Design the ring that keeps the window on an underwater camera. 40 a year; sea water to 300 m, deck storage up to 40 °C.

All distances count outward from the end face of the camera's shell.
- Shell: stainless 316, 70 mm outside, with six M3 threads, 8 mm deep, on a 63 mm circle at 30°, 90° and so on.
- Window: acrylic, with a flange 56 mm across and 6 thick that rests on the end face. It swells with heat and water and must not be pinched.
- The lens's front is 9.5 mm inside the end face, on the axis. It must see 90° across.
- The camera swings between arms 73 mm apart.

At depth the sea seats the window by itself. The ring works in air: a camera closed at 20 °C and left at 40 °C has 0.07 bar inside, which pushes the window out with 12 N.

With only 12 N to hold, the window's freedom and the view set the shape. I turn the ring from 316, like the shell, so that the two don't corrode each other.

The recess is 56.4 mm across and 6.15 deep. The acrylic has 0.4 mm of play across and 0.15 in thickness, so it can swell without being squeezed. A lip overlaps the flange by 5 mm all round.

The ring is 70 mm across and 12 thick, so its front stands about 6 mm beyond the window and takes the knocks. A plain 46 mm opening at that depth would give 2 x atan(23/21.5) = 94°. A 3 mm chamfer opens it to about 100°, which gives the picture's corners more room.

The screw seats are sunk 3 mm. Under each head 9 mm remain, so M3 x 16 screws go 7 mm into the shell.

The part in CadQuery (millimetres):

```python
"""Window ring."""

import cadquery as cq

CLEAR = {2: 2.4, 3: 3.4, 4: 4.5, 5: 5.5, 6: 6.6, 8: 9}
NOTCH = 6  # width of the seat of an M3 head, which is open to the rim
CAN_D = 70
CAN_CIRCLE = 31.5
RING_ANGLES = [30 + 60 * k for k in range(6)]
RING_T, RING_NOTCH, RING_CONE, PORT_D, PORT_T, APERTURE = 12, 3, 3, 56, 6, 46
RIM_CHAMFER = 0.3

seat, deep = PORT_D / 2 + 0.2, PORT_T + 0.15
ring = (
    cq.Workplane("XZ")
    .polyline([
        (seat, 0),
        (CAN_D / 2 - RIM_CHAMFER, 0),
        (CAN_D / 2, RIM_CHAMFER),
        (CAN_D / 2, RING_T - RIM_CHAMFER),
        (CAN_D / 2 - RIM_CHAMFER, RING_T),
        (APERTURE / 2 + RING_CONE, RING_T),
        (APERTURE / 2, RING_T - RING_CONE),
        (APERTURE / 2, deep),
        (seat, deep),
    ])
    .close()
    .revolve(360, (0, 0, 0), (0, 1, 0))
)

# Seats for the heads of a ring of screws, open to the rim.
notches = (
    cq.Workplane("XY", origin=(0, 0, RING_T))
    .polarArray(CAN_CIRCLE + NOTCH / 2, RING_ANGLES[0], 360, len(RING_ANGLES))
    .slot2D(2 * NOTCH, NOTCH)
    .extrude(-RING_NOTCH)
)

holes = (
    cq.Workplane("XY")
    .polarArray(CAN_CIRCLE, RING_ANGLES[0], 360, len(RING_ANGLES))
    .circle(CLEAR[3] / 2)
    .extrude(RING_T)
)

result = ring.cut(notches).cut(holes)
```
